Design the enclosure that keeps dirt thrown up by a mobile robot's left drive wheel away from its electrics. Measure x outward from the robot's middle, y rearward from the wheel axle and z up from the floor.

The wheel is 200 mm in diameter, spans x 262 to 332, has its axle at z 100 and can rise 10 mm. A rocker plate beside it has its inner face at x 236. A gearmotor of 120 mm diameter runs inward along the axle and rises with the wheel.

Existing steel walls close the front (y -125.2), but for the rocker's slot, and the outside (x 340.2), where a door and the side cover above it close the wheel's opening up to z 199; its top 5 mm stays open to the robot's outside. The floor plate's top is at z 52; ahead of the gearmotor its opening starts at x 228.9, and behind the wheel it ends at y 104. A tunnel round the gearmotor, y -70 to 140 and up to z 182, butts against your inner side at x 227. Cables run above z 250. 200 a year.

Two sides are already closed, so the housing needs only a roof, an inner wall and a rear wall. One blank of 1.9 mm S235 gives all three with two folds, and it welds to the steel round it.

The inner wall stands on the floor plate at its two ends, and the rear wall behind the opening, in line with the tunnel's end. The roof's underside is at z 216, so a wheel raised by 10 mm still has 6 mm above it. The inner wall leaves 7 mm to the rocker plate.

The gearmotor passes through an opening 136 wide with its top at z 176 and corners of radius 60. That leaves 8 mm at each side and 6 mm above the raised motor. The opening runs out at the bottom edge, so the motor can come in from below. The roof and the rear wall stop 1 mm short of the outer wall, a gap for seam sealer.

Folding alone would let dirt through at the corner between inner wall and rear wall: the bends leave a hole about 3 mm across under the roof, and a 0.2 mm slit runs from there to the floor. So this corner is welded shut from outside over its whole height, hole included, before the housing is welded in and painted. The bead is ground flush with the inner wall, as the tunnel butts against it there.

The part in build123d (millimetres):

```python
"""Left wheel housing."""

import math
from build123d import *

SKIN_T = 1.52
COVER_T = 1.9
DECK_T = 2.28
RAIL_T = 2.66
BRACKET_T = 3.04
PLATE_T = 4.76  # tapped M5, it holds as much thread as an ISO 4032 nut
ARM_T = 12.7
BEND_R = {SKIN_T: 1.6, COVER_T: 2, DECK_T: 2.5, RAIL_T: 3, BRACKET_T: 3.5, PLATE_T: 5.5}  # inside radius by gauge
CORNER_RELIEF = 1  # a bend ends so far short of a box corner
CORNER_GAP = 0.3
FLOOR_Z = 52  # top of the floor plate
COVER_TAB = 21
CORE_X = 345
MID_Y = -130  # front face of the middle bulkhead
ARCH_X, ARCH_Y, ARCH_Z, ARCH_GAP = 227, 140, 218, 1  # outside of the wheel housing; its gap to the side web is filled with seam sealer
TUNNEL_Y = 68
TUNNEL_Z = 176
CARRIER_D = 120


def inset(corners, by):
    """The corners of a counter-clockwise outline whose edges have moved in: by one distance, or each by its own."""
    by = by if isinstance(by, list) else [by] * len(corners)
    points = [Vector(c) for c in corners]
    ways = [(b - a).normalized() for a, b in zip(points, points[1:] + points[:1])]
    return [p + (ways[k] * by[k - 1] - ways[k - 1] * by[k]) / ways[k - 1].cross(ways[k]).Z for k, p in enumerate(points)]


def outline(corners, plane=Plane.XY, radius=0):
    with BuildSketch(plane) as sketch:
        with BuildLine():
            Polyline(*corners, close=True)
        make_face()
        if radius:
            fillet(sketch.vertices(), radius)
    return sketch.sketch


def sheet_section(path, t, plane):
    """The section of bent sheet: path is one face, with sharp corners; the metal lies to its left."""
    points = [Vector(p) for p in path]
    ways = [(b - a).normalized() for a, b in zip(points, points[1:])]
    left = [Vector(-w.Y, w.X) for w in ways]
    back = [p + (a + b) * t / (1 + a.dot(b)) for p, a, b in zip(points, left[:1] + left, left + left[-1:])]
    with BuildSketch(plane) as sketch:
        with BuildLine():
            Polyline(*points, *back[::-1], close=True)
        make_face()
        for k in range(1, len(points) - 1):
            outer, inner = (points[k], back[k]) if ways[k - 1].cross(ways[k]).Z > 0 else (back[k], points[k])
            fillet(sketch.vertices().sort_by_distance(outer)[0], BEND_R[t] + t)
            fillet(sketch.vertices().sort_by_distance(inner)[0], BEND_R[t])
    return sketch.sketch


def windows(spans, radius, plane=Plane.XY, depth=2 * ARM_T):
    """Round-cornered openings, each ((x0, x1), (y0, y1))."""
    with BuildSketch(plane) as sketch:
        for (x0, x1), (y0, y1) in spans:
            with Locations(((x0 + x1) / 2, (y0 + y1) / 2)):
                RectangleRounded(abs(x1 - x0), abs(y1 - y0), radius)
    extrude(sketch.sketch, depth, both=True, mode=Mode.SUBTRACT)


def about(middle, size):
    return (middle - size / 2, middle + size / 2)


def flange(a, b, z, way, t, height, lip=0):
    """A flange on the edge a to b of a level sheet, whose outside lies at z; it folds up (way 1) or down, with a return lip."""
    start, end = (b, a) if way > 0 else (a, b)
    along, bend = (end - start).normalized(), BEND_R[t] + t
    plane = Plane((start.X, start.Y, z), x_dir=Vector(0, 0, way).cross(along), z_dir=along)
    path = [(-t, 0), (bend, 0), (bend, height)] + [(bend - lip, height)] * bool(lip)
    extrude(sheet_section(path, t, plane), (end - start).length, dir=along)


def folded_tray(corners, walls, z, way, t, height, lip=0, tabs=(), back=()):
    """A level sheet with its outside at z. The edges in walls fold to one side and close their corners, those in tabs
    fold to the other; those in back are only cut back. A hairline stays open at each corner."""
    count, bend = len(corners), BEND_R[t] + t
    base = inset(corners, [bend if k in (*walls, *tabs, *back) else 0 for k in range(count)])
    ways = [(base[(k + 1) % count] - p).normalized() for k, p in enumerate(base)]
    extrude(outline(base, Plane.XY.offset(z)), t, dir=(0, 0, way))
    for k in (*walls, *tabs):
        before, after = (k - 1) % count, (k + 1) % count
        relief = [CORNER_RELIEF * (j in walls) + bend * (j in back) for j in (before, after)]
        a, b = base[k] + ways[k] * relief[0], base[after] - ways[k] * relief[1]
        if k in tabs:
            flange(a, b, z + way * t, -way, t, COVER_TAB + t)
            continue
        flange(a, b, z, way, t, height, lip)
        ears = [(j in walls) * (BEND_R[t] * math.tan(math.radians(ways[k].get_angle(ways[j])) / 2) - CORNER_GAP / 2) for j in (before, after)]
        a, b, out = base[k] - ways[k] * ears[0], base[after] + ways[k] * ears[1], ways[k].cross(Vector(0, 0, 1))
        wall = [a + out * BEND_R[t], a + out * bend, b + out * bend, b + out * BEND_R[t]]
        extrude(outline(wall, Plane.XY.offset(z + way * bend)), height - bend * (2 if lip else 1), dir=(0, 0, way))
    for k in walls:
        if lip and (k - 1) % count in walls:  # the lips meet in a mitre
            inward = Vector(0, 0, 1).cross(ways[k] + ways[k - 1])
            with Locations(Plane((base[k].X, base[k].Y, z + way * height), x_dir=inward, z_dir=(0, 0, 1))):
                Box(2 * lip, CORNER_RELIEF, 3 * t, align=(Align.MIN, Align.CENTER, Align.CENTER), mode=Mode.SUBTRACT)


def wheel_housing():
    """Roof, inner wall and rear wall; bulkhead, side web and wheel door close it. The gearmotor's opening leads into the tunnel."""
    x, y = CORE_X - PLATE_T - ARCH_GAP, MID_Y + PLATE_T
    # The corner between the two walls is welded shut from roof to floor, and ground flush for the tunnel; the bead isn't drawn
    folded_tray([(ARCH_X, y), (x, y), (x, ARCH_Y), (ARCH_X, ARCH_Y)], [2, 3], ARCH_Z, -1, COVER_T, ARCH_Z - FLOOR_Z)
    windows([(about(0, 2 * TUNNEL_Y), (-TUNNEL_Z, TUNNEL_Z))], CARRIER_D / 2, Plane.YZ.offset(ARCH_X))


with BuildPart() as housing:
    wheel_housing()

result = housing.part
```
